At the free end of a rescue robot's tracked arm, a toothed wheel returns the track. Please design it; 400 a year.

The track is 60 mm wide and has 84 teeth at 10 mm pitch. It also runs round a 45-tooth wheel, 229 mm away. Inward from its cord line, the rubber's inner face lies at 1.8 mm. The round teeth, 2.8 mm in radius, are centred at 1.6 mm. Guide lugs 11.5 mm wide, in the middle of the track, reach 10.2 mm.

The wheel turns on two sealed 6002 bearings (15 × 32 × 9), side by side on a fixed axle, 21 to 39 mm from the wheel's inner face. The axle comes from the outer side, where its 56 mm flange begins at 54.3 mm.

The robot may land on one tip with 610 N, in grit and water.

With 31 teeth, the path round both wheels is 840 mm, which is what 84 pitches need. The wheel is turned from 6061-T6, and its 31 round gaps are then milled straight through at 3.175 mm radius, a little wider than the track's teeth.

A groove 12 mm wide guides the lugs and leaves 0.8 mm under them. The bearings sit in the middle of the width, under the track's pull. A lip at the outer end of their bore stops them, and a circlip holds them from the inner side. The 610 N landing is well below their static rating, about 2.8 kN each.

The rest is hollowed out from both sides to a 4 mm web with four 14 mm holes. The rim's bore is 83.5 mm, which clears the axle's flange. Inside it steps in to 72.5 mm under the groove, where 2.1 mm of metal remains.

CAD program (CadQuery, mm):

```python
"""Tip wheel."""

from math import hypot, pi
import cadquery as cq

TOOTH_PITCH = 10
TIP_TEETH = 31
LAND = -1.8
TOOTH_SEAT = -1.6
GAP_R = 3.175
GUIDE_GROOVE, FLIPPER_GROOVE = -11, 12  # the lugs run in a groove of each toothed wheel
TIP_R = TIP_TEETH * TOOTH_PITCH / (2 * pi)
FLIPPER_W = 60
BEARING = {6000: (10, 26, 8), 6002: (15, 32, 9), 6805: (25, 37, 7), 6808: (40, 52, 7), 6909: (45, 68, 12)}
BORE_CLIP = {26: (27.2, 1.3, 1.2, 2.8, 4.7), 32: (33.7, 1.3, 1.2, 3.2, 5.4), 37: (38.2, 1.6, 1.5, 2.3, 2.3), 52: (53.3, 1.6, 1.5, 2.3, 2.3), 68: (71, 2.65, 2.5, 6.1, 7.8)}  # DIN 472 (37, 52: flat snap rings)
GRIP = 0.02
GROOVE_WALL = 2.5
TIP_RIM, TIP_BARREL, TIP_BOSS, TIP_BOSS_D, TIP_WEB, TIP_LIP, TIP_HOLES = 83.5, 72.5, (12, 42), 40, 4, 27, (28, 14)
TIP_SEAT = FLIPPER_W / 2 - BEARING[6002][2]


def corners_of(rows):
    """The points (radius, z) of a half section given as rows (diameter, z) or (diameter, z, chamfer)."""
    points = []
    for k, (d, z, *edge) in enumerate(rows):
        for other in (rows[k - 1], rows[(k + 1) % len(rows)]) if edge else ():
            share = edge[0] / hypot((other[0] - d) / 2, other[1] - z)
            points.append((d / 2 + (other[0] - d) / 2 * share, z + (other[1] - z) * share))
        if not edge:
            points.append((d / 2, z))
    return points


def seat_of(number):
    return BEARING[number][1] - GRIP


def groove(d, clips, z, way):
    """Rows for a circlip's groove in diameter d, from z on in the way (1 or -1) that the section runs."""
    floor, width = clips[round(d)][:2]
    return [(d, z), (floor, z), (floor, z + way * width), (d, z + way * width)]


def rim_rows(radius, width, gap):
    """The outside of a toothed wheel, with the groove for the track's guide lugs."""
    d, floor = 2 * (radius + LAND), 2 * (radius + GUIDE_GROOVE)
    a, b = (width - gap) / 2, (width + gap) / 2
    return [(d, 0, 0.5), (d, a), (floor, a), (floor, b), (d, b), (d, width, 0.5)]


def tooth_gaps(radius, teeth, width):
    return cq.Workplane("XY").polarArray(radius + TOOTH_SEAT, 0, 360, teeth).circle(GAP_R).extrude(width)


FLIPPER_BARREL = (FLIPPER_W - FLIPPER_GROOVE) / 2 - GROOVE_WALL  # where the rim steps in under its groove


def tip_section():
    (low, high), bore = TIP_BOSS, seat_of(6002)
    return [
        (TIP_RIM, 0, 1), *rim_rows(TIP_R, FLIPPER_W, FLIPPER_GROOVE), (TIP_RIM, FLIPPER_W, 0.5), (TIP_RIM, high), (TIP_LIP, high), (TIP_LIP, FLIPPER_W - TIP_SEAT), (bore, FLIPPER_W - TIP_SEAT),
        *groove(bore, BORE_CLIP, TIP_SEAT, -1), (bore, low, 0.8), (TIP_RIM, low),
    ]


wheel = cq.Workplane("XZ").polyline(corners_of(tip_section())).close().revolve(360, (0, 0, 0), (0, 1, 0))
wheel = wheel.cut(tooth_gaps(TIP_R, TIP_TEETH, FLIPPER_W))
for d, depth in ((TIP_RIM, FLIPPER_BARREL), (TIP_BARREL, TIP_BOSS[1] - TIP_WEB)):
    wheel = wheel.cut(cq.Workplane("XY").circle(d / 2).circle(TIP_BOSS_D / 2).extrude(depth))
wheel = wheel.cut(cq.Workplane("XY").polarArray(TIP_HOLES[0], 0, 360, 4).circle(TIP_HOLES[1] / 2).extrude(FLIPPER_W))

result = wheel
```
